Two corners of a robot's welded stand need stiffening, where a leg meets the beam above it at a right angle. Each corner gets two of these plates, side by side with 100 mm between them. Take the inside corner as datum.

A closing strip, 480 mm long, 100 wide and 10 thick, will lie between the pair along their free edges, so that edge must be straight and long enough for it.

The leg's foot plate is 596 mm below the corner. Leave 150 mm above it free for a spanner on the anchor nuts.

When the robot jerks round, a corner sees 2.6 kN m, half of it in each plate. The stand is painted after welding. Yearly need: 1,200.

A triangle in the corner does the job, and a flat blank cut by laser from S235 plate needs no further work before welding.

The plate runs 420 mm down the leg, inside the 446 mm that the spanner leaves, and 300 mm along the beam. The sloping edge is then 499 mm long and takes the 480 mm strip. Both tips are cut off 12 mm wide, as a sharp tip would burn away under the weld.

At 10 mm thick, the section from the corner square to the sloping edge is 252 mm deep. 1.3 kN m gives 1.3 × 10⁶ / (10 × 252² / 6) = 12 MPa, so the welds matter more than the plate.

The inner corner stays full, with only a 1 mm radius. The weld between leg and beam must therefore be ground flush there first.

CAD program (build123d, mm):

```python
"""Gusset."""

import math
from collections import namedtuple
from build123d import *

HERE = Location()


def corners(points):
    """The wheels of an anticlockwise polygon whose corners (x, y, r) are rounded."""
    wheels = []
    for before, (x, y, r), after in zip(points[-1:] + points[:-1], points, points[1:] + points[:1]):
        back, on = (Vector(p[0] - x, p[1] - y).normalized() for p in (before, after))
        centre = Vector(x, y) + (back + on) * (r / abs(on.cross(back).Z))
        wheels.append((centre.X, centre.Y, math.copysign(r, on.cross(back).Z)))
    return wheels


def oblong(x0, x1, y0, y1, r):
    return corners([(x0, y0, r), (x1, y0, r), (x1, y1, r), (x0, y1, r)])


STOCK = 3  # on the faces of a casting that are machined
LEAD = 0.8  # lead-in chamfer of a seat; a shallow relief has none
Seat = namedtuple("Seat", "place d depth cored over", defaults=(0, 0, STOCK + 1))  # a round face or a bore; cored: the opening that is there before
Flat = namedtuple("Flat", "place length width over corner", defaults=(STOCK + 1, 10))  # a plane face
BackFace = namedtuple("BackFace", "place d bore")  # a round face that is cut from behind, through its bore
Taps = namedtuple("Taps", "places d depth pitch through", defaults=(0, False))
Reams = namedtuple("Reams", "places d depth")  # H7
PITCH = {3: 0.5, 4: 0.7, 5: 0.8, 6: 1, 8: 1.25, 10: 1.5, 12: 1.75, 16: 2, 20: 2.5, 24: 3}
GUSSET_THICKNESS = 10
KNEE = (300, 420)  # along the beam and down the leg
GUSSET = corners([(0, 0, 1), (KNEE[0], 0, 1), (KNEE[0], 12, 1), (12, KNEE[1], 1), (0, KNEE[1], 1)])
Blank = namedtuple("Blank", "outline thickness holes windows", defaults=((), ()))
GUSSET_BLANK = Blank(GUSSET, GUSSET_THICKNESS)


def belt(wheels, inset=0):
    """The outline of a belt laid anticlockwise round wheels (x, y, r); a negative r bends it inward."""
    wheels = [(x, y, r - inset) for x, y, r in wheels]
    after = wheels[1:] + wheels[:1]
    ways = [math.atan2(v - y, u - x) - math.acos((r - s) / math.hypot(u - x, v - y)) for (x, y, r), (u, v, s) in zip(wheels, after)]
    on = lambda wheel, way: Vector(wheel[0] + wheel[2] * math.cos(way), wheel[1] + wheel[2] * math.sin(way))
    edges = []
    for k, wheel in enumerate(wheels):
        turn = (ways[k] - ways[k - 1]) % math.copysign(math.tau, wheel[2])
        edges.append(Edge.make_three_point_arc(*(on(wheel, ways[k - 1] + turn * part) for part in (0, 0.5, 1))))
        edges.append(Edge.make_line(on(wheel, ways[k]), on(after[k], ways[k])))
    return Wire(edges)


def pad(wheels, z0, z1, edge=0, foot=0, draft=0, inset=0, place=HERE):
    """An outline drawn from z0 to z1 with draft; its edges are rounded by edge at z1 and by foot at z0."""
    first = Pos(0, 0, z0) * belt(wheels, inset)
    if draft:
        solid = Solid.make_loft([first, Pos(0, 0, z1) * belt(wheels, inset + abs(z1 - z0) * math.tan(math.radians(draft)))], ruled=True)
    else:
        solid = Solid.extrude(Face(first), (0, 0, z1 - z0))
    for radius, z in ((edge, z1), (foot, z0)):
        if radius:
            solid = solid.fillet(radius, [e for e in solid.edges() if all(abs((e @ t).Z - z) < 0.001 for t in (0, 1))])
    return place * solid


def section(points):
    """A face in the XZ plane through points (r, z); a third number rounds that corner."""
    ends = []
    for before, point, after in zip(points[-1:] + points[:-1], points, points[1:] + points[:1]):
        corner = Vector(point[0], 0, point[1])
        if len(point) == 2:
            ends.append((corner,))
            continue
        back, on = ((Vector(p[0], 0, p[1]) - corner).normalized() for p in (before, after))
        half = math.acos(back.dot(on)) / 2
        leg, rise = point[2] / math.tan(half), point[2] / math.sin(half) - point[2]
        ends.append((corner + back * leg, corner + (back + on).normalized() * rise, corner + on * leg))
    arcs = [Edge.make_three_point_arc(*end) for end in ends if len(end) == 3]
    return Face(Wire(arcs + [Edge.make_line(a[-1], b[0]) for a, b in zip(ends, ends[1:] + ends[:1])]))


def turned(points, place=HERE):
    return place * Solid.revolve(section(points), 360, Axis.Z)


def rod(d, z0, z1, place=HERE, bore=0):
    return turned([(bore / 2, z0), (d / 2, z0), (d / 2, z1), (bore / 2, z1)], place)


def drill_point(d, depth):
    return [(d / 2, -depth), (0, -depth - 0.3 * d * (d <= 25))]  # larger drills have a flat end


def cutters(feature):
    """What a machined feature takes away."""
    f = feature
    if isinstance(f, Seat):
        r = f.d / 2
        mouth = [(r, -LEAD), (r + LEAD, 0), (r + LEAD, f.over)] if f.depth > STOCK else [(r, f.over)]
        return [turned([(0, -f.depth), (r, -f.depth), *mouth, (0, f.over)], f.place)]
    if isinstance(f, Flat):
        return [pad(oblong(-f.length / 2, f.length / 2, -f.width / 2, f.width / 2, f.corner), 0, f.over, place=f.place)]
    if isinstance(f, BackFace):
        return [rod(f.d, 0, STOCK + 1, f.place)]
    if isinstance(f, Taps):
        pitch = f.pitch or PITCH[f.d]
        floor = [(0, -f.depth)] if f.through else [((f.d - pitch) / 2, -f.depth), *drill_point(f.d - pitch, f.depth + 2 * pitch)]
        points = [(f.d / 2, 0.5), (f.d / 2, -f.depth), *floor]
    elif isinstance(f, Reams):
        points = [(f.d / 2, 0.5), *drill_point(f.d, f.depth + 1)]
    else:
        points = [*([(f.head / 2, 0.5), (f.head / 2, -f.sunk), (f.d / 2, -f.sunk)] if f.head else [(f.d / 2, 0.5)]), *drill_point(f.d, f.depth)]
    return [turned([(0, 0.5), *points], place) for place in f.places]


def machine(features):
    """Cuts faces, then seats, then holes into the part that is being built."""
    for turn in range(3):
        if tools := [tool for f in features if turn == (2 if hasattr(f, "places") else bool(getattr(f, "depth", 0))) for tool in cutters(f)]:
            add(tools, mode=Mode.SUBTRACT, clean=False)


blank = GUSSET_BLANK
features = ()

with BuildPart() as piece:
    with BuildSketch():
        add(Face(belt(blank.outline)))
        for window in blank.windows:
            add(Face(belt(window)), mode=Mode.SUBTRACT)
        for d, centres in blank.holes:
            with Locations(*centres):
                Circle(d / 2, mode=Mode.SUBTRACT)
    extrude(amount=blank.thickness)
    machine(features)

result = piece.part
```
